Beside each mast column of a warehouse robot run cables, and on the left an energy chain that moves at up to 0.85 m/s. Please design the guard that keeps hands and totes off them. One design serves both sides, 600 a year.

Measure outward from the column's outer face and back from its front edge; the column is 190 deep. The chain is 18 mm square, centred 20 out, with its runs 21 and 139 back. The anchor on its moving end is 22 mm square, centred on the front run. A fixed 11 mm loom is tied to the column 176 back, on glued mounts 19 mm square with a 1.5 mm base. A moving bracket and its loom come in round the front edge at any height, and take the first 20 mm out from the column. Three M5 spacers, 40 long, stand 159 back, at 557, 991 and 1,425 above the floor.

Below, a foot cover ends at 488. Above, a lamp bracket starts at 1,495.

It guards but carries nothing, so sheet will do: 5052, 3 mm thick, laser-cut, folded to a channel and powder coated. All three screws stand 159 back, so the front 155.5 mm of the wall hangs free. If 300 mm of its height takes a 50 N push of a hand at the front edge, 1.5 mm sheet gives 50 × 155.5³ / (3 × 70,000 × 84) = 11 mm, and the lip meets the moving loom after 4. Sheet of 3 mm is eight times as stiff and bends 1.3 mm. The lips take the extra 1.5 mm on their outer sides: inward, the rear one would reach 185 back and land on the fixed loom's mounts, which end at 185.5. An extruded section would need a die for what two bends do.

The outer wall lies on the 40 mm spacers. The chain's outer side is at 29, so it has 11 mm to spare; its moving anchor, at 31, has 9. The channel starts 3.5 mm behind the column's front edge and ends 0.5 mm short of its back, which covers both runs and the fixed loom.

The two lips differ. The rear one comes to within 1 mm of the column. The front one stops 24 mm out, so the moving bracket and its loom pass through the slot with 4 mm to spare. But 24 mm also lets a hand in, and the chain runs just behind the lip, so the front lip gets a brush strip with 24 mm nylon bristles, which close the slot and let the bracket through. Its back, 12 mm wide and 3 thick, is glued to the lip's front face after coating: the moving anchor passes 3.5 mm behind the lip, which leaves no room for rivets. Bristles don't stop a hand that pushes, so the duct alone does not keep hands off at the front. I therefore ask the designer of the lift's controls to have the lift at rest before anyone comes within 850 mm of the slot, which is an arm's reach. People walk at 1.6 m/s, so they must be detected another 1.6 m out for each second the lift takes to stop: at 2.45 m if it stops in one second. Without that stop, a hand can still reach the moving chain. At 988 long it clears the foot cover by 9 mm and the lamp bracket by 10. Three screws through the wall hold it, so a technician has it off in a minute.

CAD program (build123d, mm):

```python
"""Cable duct. x runs outward from the column's outer face; the column's front edge is at y = 70, and z = 0 is at half the duct's length, 991 above the floor."""

from build123d import *

DUCT_T = 3
MAST_Y = 70
MAST_BACK = 260
DUCT_Z = 497
DUCT_L = 988
DUCT_DEPTH = 40
CHAIN_GAP = 6
DUCT_SLOT = CHAIN_GAP + 18
CLEAR = {3: 3.4, 4: 4.5, 5: 5.5, 6: 6.6, 8: 9, 10: 11, 12: 13.5}
Z = Vector(0, 0, 1)
CENTRE = [(0, 0)]
CUT = Mode.SUBTRACT


def grid(us, vs):
    return [(u, v) for u in us for v in vs]


def shifted(spots, du, dv):
    return [(u + du, v + dv) for u, v in spots]


DUCT_HOLES = grid([229], (DUCT_Z + 60, DUCT_Z + DUCT_L / 2, DUCT_Z + DUCT_L - 60))


def on_x(x):
    """A plane across x, with y and z as its axes."""
    return Plane.YZ.offset(x)


def on_z(z):
    return Plane.XY.offset(z)


def outline(corners, plane=Plane.XY):
    """A closed sketch through (u, v) corners; a third number rounds that corner."""
    with BuildSketch(plane) as sketch:
        with BuildLine():
            Polyline(*(c[:2] for c in corners), close=True)
        make_face()
        for u, v, r in (c for c in corners if len(c) > 2):
            fillet(sketch.vertices().sort_by_distance((u, v, 0))[0], r)
    return sketch.sketch


def plate(corners, thickness, plane=Plane.XY, mode=Mode.ADD):
    extrude(outline(corners, plane), thickness, dir=plane.z_dir, mode=mode)


def boss(d, start, end, spots=CENTRE, plane=Plane.XY, mode=Mode.ADD):
    """Cylinders at the spots of a plane, from start to end along its normal."""
    with Locations(*(plane.location * Pos(u, v, (start + end) / 2) for u, v in spots)):
        Cylinder(d / 2, abs(end - start), mode=mode)


def bore(d, start, end, spots=CENTRE, plane=Plane.XY):
    boss(d, start, end, spots, plane, CUT)


def strip(line, t, r):
    """Corners of a folded section: the sheet lies t to the left of the line, and bends with inside radius r."""
    ways = [(Vector(*b) - Vector(*a)).normalized() for a, b in zip(line, line[1:])]
    near, far = [], []
    for k, p in enumerate(line):
        a, b = ways[max(k - 1, 0)], ways[min(k, len(ways) - 1)]
        q = Vector(*p) + Z.cross(a + b) * (t / (1 + a.dot(b)))
        radii = ((), ()) if k in (0, len(ways)) else ((r + t,), (r,)) if a.cross(b).Z > 0 else ((r,), (r + t,))
        near.append((*p, *radii[0]))
        far.append((q.X, q.Y, *radii[1]))
    return near + far[::-1]


def folded(line, t, r, plane, length):
    plate(strip(line, t, r), length, plane)


out = DUCT_DEPTH + DUCT_T
with BuildPart() as part:
    # The lips clear the moving anchor in front and the loom's mounts behind; a brush strip is glued to the front lip's outer face
    folded([(DUCT_SLOT, MAST_Y + 3.5), (out, MAST_Y + 3.5), (out, MAST_BACK - 0.5), (1, MAST_BACK - 0.5)], DUCT_T, 3, on_z(-DUCT_L / 2), DUCT_L)
    bore(CLEAR[5], DUCT_DEPTH, out, shifted(DUCT_HOLES, 0, -DUCT_Z - DUCT_L / 2), on_x(0))

result = part.part
```
